- End stop for a linear axis: a rail block runs against it if the drive overruns. Two share the blow at each end.
- Datum: the aluminium plate's face, at an M4 tapped hole.
- The rail's side is 6.5 mm from the hole's axis.
- The block's underside runs 4.3 mm above the plate and overlaps the stop.
- The block must meet a bought polyurethane sleeve, 12 mm outside, 8 mm bore and 7 mm long, which the stop carries.
- An M4 cap screw with a 7 mm head goes through the stop.
- Worst load: a stalled drive pushes with 1,500 N, so 750 N a stop, parallel to the plate.
- Some stops are in view and must not shine.
- 1,440 a year.

The 750 N acts about 7.2 mm above the plate and tries to tip the stop with 5.4 N m. A wide foot resists that. At 12 mm across, its edge is 6 mm from the screw, so the tipping adds about 0.9 kN to a screw that clamps with some 4 kN. The foot still clears the rail by 0.5 mm.

The foot is 3 mm high, so the block passes 1.3 mm over it and meets only the polyurethane. Above it, an 8.4 mm neck stretches the sleeve's 8 mm bore by 5 %, which holds it without glue. The neck is 7 mm long, like the sleeve, and its top just seats the screw's head.

The bore is 4.5 mm. A hard stall may shift the stop by the 0.25 mm of clearance before the screw's shank bears.

All of it is round, so it is turned from 303 bar, which cuts freely, and then blackened.

The part in build123d (millimetres):

```python
"""Stop collar. Its screw clamps the wide foot, which takes the moment of a stalled drive."""

from build123d import *

COLLAR_D = 12
COLLAR_H = 10
COLLAR_FOOT = 3
COLLAR_NECK = 8.4


def turned(*outline):
    """A round piece from its (radius, height) outline."""
    with BuildPart(mode=Mode.PRIVATE) as part:
        with BuildSketch(Plane.XZ):
            Polygon(*outline, align=None)
        revolve(axis=Axis.Z)
    return part.part


CLEAR = {3: 3.4, 4: 4.5, 5: 5.5}

bore, foot, neck = CLEAR[4] / 2, COLLAR_D / 2, COLLAR_NECK / 2

result = turned((bore, 0), (foot, 0), (foot, COLLAR_FOOT - 0.3), (foot - 0.3, COLLAR_FOOT), (neck, COLLAR_FOOT), (neck, COLLAR_H - 0.5), (neck - 0.5, COLLAR_H), (bore, COLLAR_H))
```
